Rear bearing carrier in a robot's wrist joint, between motor and brake. Datum: a shoulder in the housing, plus away from the motor.

- Housing: 66 mm bore below the shoulder, 88 mm above; four M3 threads at 39.5 mm radius (27, 81, 207, 261°).
- Winding: 47 to 62 mm diameter, up to +2 mm.
- Bearing 25 x 37 x 7, from -1.5 to +5.5 mm. Behind its outer ring go a spring and a shim, 0.5 mm each.
- Brake: 54 mm diameter, seated at +8 mm and centred; four M3 screws at 23.5 mm radius (30, 150, 210, 330°).
- Heat sink: cup of 65 mm bore, seated at +8 mm and centred; four M3 screws at 29.75 mm radius (24, 125, 180, 277°). Its heat must reach the housing.
- Motor plug, 12 x 5.2 mm, passes through near 90°.
- 900 a year.

Three neighbours are centred on this plate and heat flows through it, so it is turned from 6061-T6, which conducts well.

A short spigot centres it in the 66 mm bore, and a 4 mm rim screws down on the shoulder. The web is 5 mm thick and hollowed on the motor's side, which leaves 1 mm above the winding and 0.5 mm around its outside. It also gives the brake's M3 screws 5 mm of thread.

The bearing's seat is 8 mm deep: 7 for the bearing and 1 for spring and shim. A 1.5 mm lip closes it and backs the shim.

One ridge, 3.5 mm high, does two jobs. Its inside centres the brake and its outside the heat sink. The sink's screws go through it and so find 8.5 mm of thread.

A 15 x 7.2 mm slot lets the motor's plug through, so the plate comes off without cutting the leads.

CAD program (CadQuery, mm):

```python
"""Small rear plate. The housing's shoulder, the brief's datum, lies at z = 8; +z points away from the motor."""

from math import cos, dist, radians, sin
import cadquery as cq

LEAD = 0.5  # lead-in chamfer
SLIP = 0.015
SPIGOT_PLAY = 0.04
TIGHT = 0.01
PLATE_THICK, BEARING_WIDTH, COLLAR, WAVE_THICK, SHIM, LIP = 4, 7, 2, 0.5, 0.5, 1.5
REAR_RIM, REAR_SPIGOT, REAR_WEB, RIDGE, REAR_SCREW = 4, 2, 5, 3.5, (3, 10)
BRAKE_ANGLES = (30, 150, 210, 330)
SINK_ANGLES = (24, 125, 180, 277)
WINDOW_CORNER = 2.5
CLEAR = {3: 3.4, 4: 4.5, 5: 5.5, 6: 6.6, 8: 9}

# J4, J5, J6
pillar_r, pillar_angles = 39.5, (27, 81, 207, 261)
upper_bore = 44
gear_back = -22  # strain wave gear set size 20
stator_r, stack, turns = 34, 14, 5  # frameless motor 68 x 14
bearing_bore = 25
brake_r, brake_screw = 27, (3, 18)
sink_bore, sink_screw = 32.5, (3, 30)
phase = 1.6
lead_slot = (15, 7.2)  # length and width: the motor's plug passes it

plate_z = gear_back + PLATE_THICK
stack_z = plate_z + BEARING_WIDTH + COLLAR
stack_end = stack_z + stack
step_r = stator_r - 1
shoulder = stack_end + REAR_SPIGOT + 1
web_z = stack_end + turns + 1
brake_z = web_z + REAR_WEB
rear_bearing_z = brake_z - LIP - SHIM - WAVE_THICK - BEARING_WIDTH
ridge_z = brake_z + RIDGE
body_r = stator_r + 1
recess_r = step_r - 1.5
brake_circle = brake_r - 3.5
sink_circle = (brake_r + sink_bore) / 2
journal_r = bearing_bore / 2
bearing_r = journal_r + 6
hub_r = bearing_r + 3
lip_r = journal_r + 3.5
phase_r = brake_r + phase / 2 + 1.3


def polar(radius, angle):
    return radius * cos(radians(angle)), radius * sin(radians(angle))


def around(radius, angles):
    return [polar(radius, a) for a in angles]


def broken(profile):
    """A closed profile of (r, z) corners; a third number is that corner's chamfer."""
    points = []
    for k, (r, z, *chamfer_size) in enumerate(profile):
        for other in (profile[k - 1], profile[(k + 1) % len(profile)]) if chamfer_size else ():
            share = chamfer_size[0] / dist((r, z), other[:2])
            points.append((r + (other[0] - r) * share, z + (other[1] - z) * share))
        if not chamfer_size:
            points.append((r, z))
    return points


def level(z, y=0):
    return cq.Workplane("XY", origin=(0, y, z))


# The ridge centres the brake on its inside and the heat sink on its outside.
rim, tip = upper_bore - 0.5, shoulder - REAR_SPIGOT
rear_plate_profile = [
    (recess_r, tip), (step_r - SLIP, tip, LEAD), (step_r - SLIP, shoulder), (rim, shoulder, LEAD), (rim, shoulder + REAR_RIM, LEAD),
    (body_r, shoulder + REAR_RIM), (body_r, brake_z), (sink_bore - SPIGOT_PLAY, brake_z), (sink_bore - SPIGOT_PLAY, ridge_z, 0.3),
    (brake_r + SLIP, ridge_z, 0.3), (brake_r + SLIP, brake_z), (lip_r, brake_z), (lip_r, brake_z - LIP),
    (bearing_r + TIGHT, brake_z - LIP), (bearing_r + TIGHT, rear_bearing_z, LEAD),
    (hub_r, rear_bearing_z), (hub_r, web_z), (recess_r, web_z),  # room for the winding
]

# The slot through which the motor's leads pass rear plate, heat sink and board with their plugs on.
length, width = lead_slot
slot_y = phase_r + phase / 2 + 1 - width / 2
window = cq.Sketch().rect(length, width).vertices().fillet(WINDOW_CORNER)

result = (
    cq.Workplane("XZ")
    .polyline(broken(rear_plate_profile)).close()
    .revolve(360, (0, 0, 0), (0, 1, 0))
    .copyWorkplane(level(shoulder + REAR_RIM))
    .pushPoints(around(pillar_r, pillar_angles))
    .hole(CLEAR[REAR_SCREW[0]], REAR_RIM)
    .copyWorkplane(level(brake_z))
    .pushPoints(around(brake_circle, BRAKE_ANGLES))
    .hole(brake_screw[0], REAR_WEB)
    .copyWorkplane(level(ridge_z))
    .pushPoints(around(sink_circle, SINK_ANGLES))
    .hole(sink_screw[0], RIDGE + REAR_WEB)
    .copyWorkplane(level(ridge_z, slot_y))
    .placeSketch(window)
    .cutBlind(-(RIDGE + REAR_WEB))
)
```
